A tug tows carts by a 25 mm pin that slides up through its deck. This part guides the pin and takes the cart's pull into the frame. Heights are from the top face of the crossmember, a steel plate 8 mm thick.

1. The crossmember has a 40.4 mm hole on the pin's axis, and four M6 threads on a 56 mm circle.
2. Pull: 350 N from any side, 75 mm above the face.
3. The pin runs in two bought flanged bushes: 28 mm outside, 21.5 mm long with a 1.5 mm flange of 35 mm diameter.
4. The lower bush's flange is also the pin's top stop. Its underside must lie 106.7 mm below the face.
5. A deck fitting begins 40 mm above the face.
6. It must come out from above for service.

200 a year; indoor dust.

A pull from any side calls for a round part, so this is a turned tube of S235, zinc plated, with a flange that sits on the crossmember. It drops in and lifts out from above.

The bushes stand as far apart as the room allows. The tube is 140 mm long: 105.2 mm below the face, where the lower bush's flange ends at 106.7, and 34.8 mm above it. With 121.5 mm between bush centres, 350 N at the pin gives 492 N on the upper bush and 142 N on the lower.

The tube is 40 mm outside and leaves 6 mm of wall round the 28 mm seats. These are bored 20.5 mm deep from each end. Between them a 26 mm bore clears the pin.

The moment at the flange is 350 × 75 = 26 N m. It comes from both sides, about half from each bush: the tube carries at most 142 × 96 = 14 N m, just below the flange, or 3 MPa. The flange is 68 mm wide and 9 mm thick, with four 6.6 mm holes.

CAD program (FreeCAD, mm):

```python
"""Pin housing. With a bush at each end, it takes the cart's pull from any side into the crossmember."""

import math
import FreeCAD as App
import Part
from FreeCAD import Vector

PLATE_5 = 4.76
CLEAR = {3: 3.4, 4: 4.5, 5: 5.5, 6: 6.6, 8: 9}  # clearance holes, ISO 273
DECK = 330
RAIL = DECK - PLATE_5
PROP_H = 40
CROSS_TOP = RAIL - PROP_H
PIN_HOUSING_D, PIN_HOUSING_BORE, PIN_HOUSING_ZS, PIN_HOUSING_FLANGE, PIN_HOUSING_PCD = 40, 26, (180, 320), (68, 9), 56
LINER_OD = 28  # housing bore
LINER_L = 21.5  # length in all, flange included


def circle(d, count, start=45):
    return [(d / 2 * math.cos(a := math.radians(start + 360 * i / count)), d / 2 * math.sin(a)) for i in range(count)]


def holes(d, low, high, spots):
    """Cylinders to cut, from low to high."""
    return [Part.makeCylinder(d / 2, high - low, Vector(x, y, low)) for x, y in spots]


def turned(points):
    """A piece of revolution about z, from its (radius, z) section."""
    section = Part.makePolygon([Vector(r, 0, z) for r, z in points + points[:1]])
    return Part.Face(section).revolve(Vector(0, 0, 0), Vector(0, 0, 1), 360)


def pin_housing_section():
    """Its flange lies on z = 0; the seats of both bushes are given from their mouths."""
    r, (low, top), (flange, thick) = PIN_HOUSING_D / 2, [z - CROSS_TOP for z in PIN_HOUSING_ZS], PIN_HOUSING_FLANGE
    seat, deep = LINER_OD / 2, LINER_L - 1
    outside = [(r - 1, low), (r, low + 1), (r, 0), (flange / 2, 0), (flange / 2, thick), (r, thick), (r, top - 1), (r - 1, top)]
    return outside, [[(seat + 0.5, z), (seat, z + way * 0.5), (seat, z + way * deep), (PIN_HOUSING_BORE / 2, z + way * deep)] for z, way in ((low, 1), (top, -1))]


outside, (lower, upper) = pin_housing_section()
housing = turned(outside + upper + lower[::-1])
housing = housing.cut(holes(CLEAR[6], 0, PIN_HOUSING_FLANGE[1], circle(PIN_HOUSING_PCD, 4, 0)))

result = housing
Part.show(result)
```
